This bracket joins a wheel drive to a mower's deck at the front right corner; turned half round, it serves the rear left. We need 600 a year. Measure from the machine's centre and the deck's top.

The 4 mm deck's edge lies 234 mm from the centre line from x = 290 to 508, then slants out to the side skirt's end at x = 222, outer face at 292. Skirts reach 112 mm down, the rear one 76, bent round 5.

The drive's three M8 bolts sit 72 mm to each side of the axle and 12 above, and 67 below. The axle is at x = 380, either 4 or 24 mm above the deck's top, and the setting mustn't rest on friction. A 104 mm motor passes inboard, centred 52 above the axle. The wheel pushes up with 650 N, 135 mm outside the drive's mounting face. Wet grass all round.

The wheel load makes 650 x 0.135 = 88 N m, which the bolt rows, 79 mm apart, take as 1.1 kN. In the higher axle position the two upper bolts press 36 mm above the deck. On a lug 30 x 6 mm that is 111 MPa, so 6 mm S355 has ample reserve.

The piece is lasered and bent once. Its straight part lies along the deck's edge, and a wing turns out by 36 degrees to the end of the side skirt, with 0.5 mm left for the weld. A tongue passes under the skirt's bend, so the weld can run the full height.

Two lugs rise beside the motor, 114 mm apart for its 104 mm can. Their slots, 28.2 x 8.6 mm, let the bolts travel 20 mm. The lower bolt has two separate holes 20 mm apart, and locks the height in either. It carries the weight in the lower axle position. In the higher one the upper bolts carry it on the slots' ends, which they meet after 0.1 mm, while the lower bolt has 0.3 mm of play in its hole. Neither setting rests on friction.

The model, in FreeCAD:

```python
"""Motor bracket mirrored."""

import math
import FreeCAD as App
import Part
from FreeCAD import Vector

WHEELBASE = 760
TYRE_D = 340
HEIGHT_STEP = 20
AXLE_X, AXLE_Z = WHEELBASE / 2, TYRE_D / 2
CLEAR = {3: 3.4, 4: 4.5, 5: 5.5, 6: 6.6, 8: 9, 10: 11}  # clearance holes
DECK_TOP, DECK_T, DECK_R = 166, 4, 5
DECK_END, DECK_WIDE, DECK_NARROW = 508, 292, 234  # half length; half width at the cutter and at the wheels
WIDE_END, NARROW_START = 222, 290  # the sides run in between these, behind the tyres
SKIRT = 112
BRACKET_T, BRACKET_R, ROOT_GAP = 6, 6, 0.5  # the gap is that of its weld to the side skirt
BRACKET_Y = DECK_NARROW + BRACKET_T
LUG_W, LUG_TOP, LUG_R = 32, 14, 12
MOUNTS = [(72, 12), (-72, 12), (0, -67)]


def line(start, end):
    return Part.LineSegment(start, end).toShape()


def bend(start, end, u, v):
    """The arc from start to end that leaves along u and arrives along v."""
    rise = (end - start).Length / 2 * math.tan(u.getAngle(v) / 4)
    middle = (start + end) * 0.5 + (u - v).normalize() * rise
    return Part.Arc(start, middle, end).toShape()


def face(edges):
    """The face inside edges that follow one another."""
    return Part.Face(Part.Wire(edges))


def strip(corners, t, r):
    """The section of a sheet t thick whose middle follows the points, with bends of inside radius r."""
    ways = [(b - a).normalize() for a, b in zip(corners, corners[1:])]
    lefts = [Vector(-w.y, w.x, 0) for w in ways]
    sides = []
    for side in (t / 2, -t / 2):
        edges = []
        last = corners[0] + lefts[0] * side
        for p, u, v, m, n in zip(corners[1:], ways, ways[1:], lefts, lefts[1:]):
            back = (r + t / 2) * math.tan(u.getAngle(v) / 2)
            start, end = p - u * back + m * side, p + v * back + n * side
            edges += [line(last, start), bend(start, end, u, v)]
            last = end
        edges.append(line(last, corners[-1] + lefts[-1] * side))
        sides.append(edges)
    root, tip = [line(p - n * (t / 2), p + n * (t / 2)) for p, n in ((corners[0], lefts[0]), (corners[-1], lefts[-1]))]
    return face(sides[0] + [tip] + sides[1][::-1] + [root])


def outline(*corners):
    """A polygon in the XZ plane; a corner's third number is its radius."""
    points = [Vector(c[0], 0, c[1]) for c in corners]
    ends = []
    for i, c in enumerate(corners):
        p = points[i]
        u = (p - points[i - 1]).normalize()
        v = (points[(i + 1) % len(points)] - p).normalize()
        back = c[2] * math.tan(u.getAngle(v) / 2) if len(c) == 3 else 0
        ends.append((p - u * back, p + v * back, u, v))
    edges = []
    for i, (start, end, u, v) in enumerate(ends):
        edges.append(line(ends[i - 1][1], start))
        if len(corners[i]) == 3:
            edges.append(bend(start, end, u, v))
    return face(edges)


def slot(x, y, z, length, width):
    """An upright slot in a plane across Y, centred on the point."""
    w, h = width / 2, (length - width) / 2
    up, down = Vector(0, 0, 1), Vector(0, 0, -1)
    a, b = Vector(x + w, y, z - h), Vector(x + w, y, z + h)
    c, d = Vector(x - w, y, z + h), Vector(x - w, y, z - h)
    return face([line(a, b), bend(b, c, up, down), line(c, d), bend(d, a, down, up)])


def make_motor_bracket():
    """Closes a corner of the deck and carries a drive. Two bolts guide it in slots; the third goes through a hole for each cutting height, and locks it there."""
    t, axle = BRACKET_T, AXLE_Z - DECK_TOP
    first, corner = Vector(WIDE_END, DECK_WIDE - DECK_T - DECK_R, 0), Vector(NARROW_START, DECK_NARROW, 0)
    way = (corner - first).normalize()
    out, tongue = Vector(-way.y, way.x, 0), -DECK_R * way.y  # under the skirt's bend the wing reaches on to the skirt's end
    knee = corner + Vector(t / 2 * math.tan(math.atan2(-way.y, way.x) / 2), t / 2, 0)
    top, lug = -1, axle + MOUNTS[0][1] + HEIGHT_STEP + LUG_TOP
    side = [(WIDE_END - 10, -SKIRT), (DECK_END, -SKIRT, 5), (DECK_END, top, DECK_R + DECK_T)]
    for x in (AXLE_X + MOUNTS[0][0], AXLE_X + MOUNTS[1][0]):
        side += [(x + LUG_W / 2, top, 3), (x + LUG_W / 2, lug, LUG_R), (x - LUG_W / 2 + 2, lug, LUG_R), (x - LUG_W / 2 + 2, top)]

    section = strip([first + way * (ROOT_GAP - tongue) + out * (t / 2), knee, Vector(DECK_END, DECK_NARROW + t / 2, 0)], t, BRACKET_R)
    section.translate(Vector(0, 0, -SKIRT - 10))
    sheet = section.extrude(Vector(0, 0, 2 * (SKIRT + 10)))
    bracket = sheet.common(outline(*side, (WIDE_END - 10, top)).extrude(Vector(0, DECK_WIDE + 10, 0)))

    root = App.Placement(first + way * ROOT_GAP + Vector(0, 0, -DECK_T - DECK_R - 1), App.Rotation(Vector(1, 0, 0), way))
    notch = Part.makeBox(2 * tongue, 4 * t, SKIRT, Vector(-2 * tongue, -2 * t, 0))
    bracket = bracket.cut(notch.transformed(root.toMatrix()))

    for x, y in MOUNTS[:2]:
        guide = slot(AXLE_X + x, BRACKET_Y, axle + y + HEIGHT_STEP / 2, HEIGHT_STEP + 8.2, CLEAR[8] - 0.4)
        bracket = bracket.cut(guide.extrude(Vector(0, -t, 0)))
    for step in (0, HEIGHT_STEP):
        centre = Vector(AXLE_X + MOUNTS[2][0], BRACKET_Y, axle + MOUNTS[2][1] + step)
        bracket = bracket.cut(Part.makeCylinder((CLEAR[8] - 0.4) / 2, t, centre, Vector(0, -1, 0)))
    return bracket.removeSplitter()


result = make_motor_bracket().mirror(Vector(0, 0, 0), Vector(0, 1, 0))
Part.show(result)
```
